A handwheel with a 100-division dial feeds the saddle of a bench grinder through 170 mm, readable to 0.025 mm or finer, by a screw in a fixed bronze nut, Tr16 x 2 and 36 mm long. Measured inward from the handwheel's seat, the screw carries a dial bush of 12 mm bore (0 to 14 mm), two M15 x 1 locknuts (15 to 25), and two thrust bearings of 15 mm bore (25 to 34 and 43 to 52) on either side of a plate with a 15 mm bush; the nut's far face comes to 339 mm at full draw, where a pinned collar, 12 mm in bore and 14 mm long, must stop it. Outward, the handwheel has a keyed 12 mm bore, 20 mm long, under an M10 nut; the feed force reaches 500 N, dust is about, and 500 screws are needed a year.

One turn moves the saddle 2 mm, so a division reads 2/100 = 0.02 mm. The lead angle of 2.4 degrees is well below a friction angle of about 6 degrees, so the saddle cannot push the screw round.

The screw is turned from C45 bar, 385 mm long, in steps that let every part slide on from its own end. A collar 24 mm across and 6 mm wide backs the inner bearing. The locknuts close the outer one against the plate and set the end play. Grooves let the threading tool run out, and a 4 mm keyway drives the handwheel.

At the far end a 12 mm seat with a 5 mm cross hole takes the stop collar. That is the weakest section in the pull: 500 N / 54 mm² = 9 N/mm².

In the push, up to 245 mm stands free between collar and nut. On a 13.5 mm core, 143 mm² in section, Euler's formula gives π² x 206,000 x 1,630 / 245² = 55,000 N. But that is 385 N/mm², above the yield of normalised C45 at about 305, where the formula no longer holds. Johnson's gives 305 x (1 - 305 / (4 x 385)) = 245 N/mm², so the screw would buckle at about 35,000 N, 70 times the feed force.

CAD program (CadQuery, mm):

```python
"""Cross screw. Origin: at the handwheel's seat, z outward; places measured inward are negative."""

import cadquery as cq

FIT = 0.04
LEAD_IN = 0.5
CROSS_RANGE = (-150, 20)
CROSS_NUT_Y = 107
CROSS_NUT_L = 36
FEED_D = 16
FEED_SEAT_D = 12
FEED_JOURNAL_D = 15
FEED_COLLAR_D = 24
FEED_COLLAR_T = 6
DIAL_BUSH_L = 14
THRUST_T = 9
THRUST_WEB = 9
OUTER_THRUST = 34
INNER_THRUST = OUTER_THRUST + THRUST_WEB
FEED_COLLAR = INNER_THRUST + THRUST_T + FEED_COLLAR_T
HANDWHEEL_HUB = 20
FEED_TIP, FEED_KEY_W, FEED_KEY_L, FEED_KEY_DEPTH = HANDWHEEL_HUB + 12, 4, 14, 2.5
STOP_COLLAR_L = 14
STOP_PIN_D = 5
FEED_RELIEFS = ((7.8, HANDWHEEL_HUB - 1.5, 3), (13.4, THRUST_T - OUTER_THRUST - 0.5, 2), (13, -FEED_COLLAR - 4, 4))
CROSS_SEAT_Y = -46
CROSS_SCREW_L = CROSS_NUT_Y + CROSS_NUT_L - CROSS_RANGE[0] - CROSS_SEAT_Y


def groove(d, zs, outward=10):
    """A turned groove whose floor has the diameter d."""
    return cq.Workplane("XY", origin=(0, 0, zs[0])).circle(d / 2 + outward).circle(d / 2).extrude(zs[1] - zs[0])


def feed_nose():
    """From the tip to the collar: dome nut thread, keyed seat, locknut thread and journal."""
    seat, journal, shoulder = (FEED_SEAT_D - FIT) / 2, (FEED_JOURNAL_D - FIT) / 2, FEED_COLLAR_T - FEED_COLLAR
    step = FEED_RELIEFS[0][1]
    return [(4, FEED_TIP), (5, FEED_TIP - 1), (5, step), (seat - LEAD_IN, step), (seat, step - LEAD_IN), (seat, -DIAL_BUSH_L), (journal - LEAD_IN, -DIAL_BUSH_L),
            (journal, -DIAL_BUSH_L - LEAD_IN), (journal, shoulder), (FEED_COLLAR_D / 2, shoulder), (FEED_COLLAR_D / 2, -FEED_COLLAR)]


def feed_tail(length):
    """From the far end to the collar: the feed thread."""
    return [(FEED_D / 2 - 1.5, -length), (FEED_D / 2, 1.5 - length), (FEED_D / 2, -FEED_COLLAR)]


def feed_end(length):
    """From the far end to the feed thread: the seat of the stop collar."""
    seat, end = (FEED_SEAT_D - FIT) / 2, -length - STOP_COLLAR_L
    return [(seat - LEAD_IN, end), (seat, end + LEAD_IN), (seat, -length)]


length = CROSS_SCREW_L

screw = (
    cq.Workplane("XZ")
    .polyline([(0, FEED_TIP), *feed_nose(), *reversed(feed_end(length) + feed_tail(length)), (0, -length - STOP_COLLAR_L)])
    .close()
    .revolve(360, (0, 0, 0), (0, 1, 0))
)
for d, z, width in FEED_RELIEFS:
    screw = screw.cut(groove(d, (z, z + width)))

feed_key = (
    cq.Workplane("YZ", origin=(FEED_SEAT_D / 2 - FEED_KEY_DEPTH, 0, HANDWHEEL_HUB / 2 - 1))
    .slot2D(FEED_KEY_L, FEED_KEY_W, 90)
    .extrude(FEED_KEY_W)
)
stop_pin_hole = (
    cq.Workplane("YZ", origin=(0, 0, -length - STOP_COLLAR_L / 2))
    .circle(STOP_PIN_D / 2)
    .extrude(FEED_SEAT_D / 2, both=True)
)

result = screw.cut(feed_key).cut(stop_pin_hole)
```
